Inside a prosthetic thumb, a nut on a motor-driven screw has to swing the thumb on its bracket. Your part connects the two.

Take the thumb's base pin as origin, with x along the thumb. The bracket holds a 2 mm pin 7.2 mm from the origin. Seen from the thumb, it moves from 41° when open to 101° when closed. The nut holds another 2 mm pin, 6.8 mm to the side of the x axis. It travels from x 21.8 when open to x 15.1 when closed.

Both pins cross slits 2.5 mm wide that lie in one plane. From pin centre to slit floor there are 4.6 mm in the bracket and 3.5 mm in the nut. The nut's floor lies toward the bracket, from 3.4 to 8.4 mm from the pin. Beside the pin the nut is cut away: with the thumb open, the screw's thrust bearing lies there. Its rim is 2.8 mm from the pin's centre, on the floor's side, and it reaches 1 mm past the pin toward the bracket.

The motor pushes with 95 N when stalled. A knock on the thumb's tip brings about 600 N, either way. Ten a year; dry.

The pin positions at both ends of travel give the same distance, 16.5 mm, so a rigid bar fits. Both slits lie in one plane, so the bar can be flat and the force doesn't bend it. It is cut by laser from 2 mm aluminium 6061-T6, with 0.5 mm of play in the slits.

The 600 N knock sizes it, not the motor. With eyes of 2.2 mm radius round reamed 2.03 mm holes, the metal beside each hole is 4.7 mm², and the pull there is about 128 MPa. That is under half of what the alloy yields at. The pin presses its hole with 600 / (2 x 2) = 150 MPa.

The sides run straight between the eyes at the full 4.4 mm, since all that passes them clears that width. The nearer slit floor is the nut's. With the thumb open the bar slants toward it: about 0.5 mm is left over the bearing, and about 0.2 mm at the floor's far end. Both ends are alike, so it can't be fitted the wrong way round.

The part in build123d (millimetres):

```python
"""Push link. The origin is the centre of one eye, on the sheet's underside; x runs to the other eye."""

import math
from build123d import *

EASY = 0.03
DOWEL = 2
LINK_SHEET = 2
LINK_END = 2.2
PUSH_LENGTH = 16.5


def polar(radius, angle):
    return Vector(radius * math.cos(math.radians(angle)), radius * math.sin(math.radians(angle)))


def heading(vector):
    return math.degrees(math.atan2(vector.Y, vector.X))


def outline(*circles):
    """The face inside a band that runs anticlockwise round circles (x, y, radius); it passes a negative radius on the other side."""
    spans = []
    for a, b in zip(circles, circles[1:] + circles[:1]):
        step = Vector(b[:2]) - Vector(a[:2])
        out = polar(1, heading(step) - math.degrees(math.acos((a[2] - b[2]) / step.length)))
        spans.append((Vector(a[:2]) + out * a[2], Vector(b[:2]) + out * b[2]))
    edges = []
    for (start, end), (onward, _) in zip(spans, spans[1:] + spans[:1]):
        edges.append(Edge.make_line(start, end))
        if (onward - end).length > 1e-6:
            edges.append(Edge.make_tangent_arc(end, end - start, onward))
    return Face(Wire(edges))


circles = [(0, 0, LINK_END), (PUSH_LENGTH, 0, LINK_END)]
length = PUSH_LENGTH
thickness = LINK_SHEET
holes = (DOWEL + EASY, DOWEL + EASY)

with BuildPart() as bar:
    with BuildSketch():
        add(outline(*circles))
        for x, hole in zip((0, length), holes):
            with Locations((x, 0)):
                Circle(hole / 2, mode=Mode.SUBTRACT)
    extrude(amount=thickness)

result = bar.part
```
